A sliding plate with two racks turns a cross shaft, whose levers push a circuit breaker in and out of its cradle. This part joins one rack to the shaft. The datum is the shaft's axis.

- Rack: module 2, 20° pressure angle, 8 mm wide, pitch line 24 mm below the axis. When the breaker is connected, a tooth space lies straight below the axis.
- From there the rack moves 28 mm to the rear and back.
- Shaft: hexagon, 17 mm across flats, of weldable steel. When connected, one corner points to the rear and 22° downward.
- The breaker's flat underside passes 16 mm above the axis.
- Each part transmits 28.5 N m: half of an estimated 1,500 N x 38 mm.
- It is cranked by hand, greased, for 10,000 operations at most.
- Two go into each of 3,000 breakers a year.

A full wheel of 24 teeth would be 26 mm in radius and hit the breaker, which passes 16 mm above the shaft. The travel needs only 28 / 24 rad = 67°, so the part is a sector with seven teeth. They reach 75° forward and 15° rearward of the lowest point, and stay below the shaft's axis throughout the swing. The hub above has a radius of 14 mm.

The part is laser-cut from 6 mm S355 plate. Cut teeth are accurate enough for a slow hand drive, and are made 0.1 mm thinner than half the pitch for play. At 6 mm wide they may sit 1 mm off centre on the 8 mm rack.

28.5 N m / 24 mm is 1.19 kN at the teeth. If one tooth carries it all at its tip, the root of a standard tooth, which is rounded, sees 1,190 / (6 x 2 x 0.337) = 294 MPa. Mild steel S235 would yield.

The tooth roots are therefore rounded to a radius of 1 mm, and so are the two corners at the hub. Sharp roots would be only 3.36 mm thick. The load crosses the tooth's middle 25.6 mm from the axis and 4.2 mm above the root, so 28.5 N m / 25.6 mm = 1.11 kN bends it, and a sharp root would see 6 x 1,110 x 4.2 / (6 x 3.36²) = 413 MPa. That is 58 MPa above the yield strength of S355. With the rounding the weakest section is 3.58 mm thick, 3.57 mm below the load, and sees 6 x 1,110 x 3.57 / (6 x 3.58²) = 309 MPa, which S355 bears. The rounding ends 22.48 mm from the axis, and the rack's teeth touch the flanks only from 22.68 mm outward.

The bore is a hexagon of 17.1 mm, so its flats take the torque and the weld only holds the sector in place. Zinc plating follows welding.

The part in OpenSCAD (millimetres):

```openscad
// Gear sector.

$fn = 180;

CROSS_FLATS = 17;
MODULE = 2;
SECTOR_TEETH = 24;
PITCH_R = MODULE * SECTOR_TEETH / 2;
FORK_LEAN = 22;
PRESSURE_ANGLE = 20;
BACKLASH = 0.1;

THICKNESS = 6;
HUB_D = 28;
ROOT_FILLET = 1;
FLANK_STEPS = 16;
eps = 0.01;

root = PITCH_R - 1.25 * MODULE;
step = 360 / SECTOR_TEETH;
first = -90 - 5.5 * step;
last = -90 + 1.5 * step;

function polar(r, angle) = [r * cos(angle), r * sin(angle)];

// Involute angle in degrees at radius r
function involute(base, r) = tan(acos(base / r)) * 180 / PI - acos(base / r);

// Points of a tooth's flank from foot to tip, as [radius, angle from the tooth's middle]
function involute_flank(module_size, teeth) =
    let (
        pitch = module_size * teeth / 2,
        base = pitch * cos(PRESSURE_ANGLE),
        half = module_size * (PI - BACKLASH) / 4,
        foot = max(base, pitch - 1.1 * module_size),
        tip = pitch + module_size
    )
    [for (k = [0 : FLANK_STEPS])
        let (r = foot + (tip - foot) * k / FLANK_STEPS)
        [r, half / pitch * 180 / PI + involute(base, pitch) - involute(base, r)]];

module tooth() {
    flank = involute_flank(MODULE, SECTOR_TEETH);
    polygon(concat(
        [polar(root - 1, -flank[0][1])],
        [for (p = flank) polar(p[0], -p[1])],
        [[PITCH_R + MODULE, 0]],
        [for (k = [FLANK_STEPS : -1 : 0]) polar(flank[k][0], flank[k][1])],
        [polar(root - 1, flank[0][1])]
    ));
}

module hexagon(flats) {
    circle(d = flats / cos(30), $fn = 6);
}

module gear_sector() {
    rotate([90, 0, 90])
        difference() {
            linear_extrude(THICKNESS, center = true)
                offset(r = -ROOT_FILLET) offset(delta = ROOT_FILLET) union() {  // rounds the tooth roots and the corners at the hub
                    circle(d = HUB_D);
                    intersection() {
                        circle(r = root);
                        polygon([[0, 0], polar(40, first), polar(40, (first + last) / 2), polar(40, last)]);
                    }
                    for (k = [-5 : 1])
                        rotate(-90 + k * step)
                            tooth();
                }
            linear_extrude(THICKNESS + 2 * eps, center = true)
                rotate(-FORK_LEAN)
                    hexagon(CROSS_FLATS + 0.1);
        }
}

gear_sector();
```
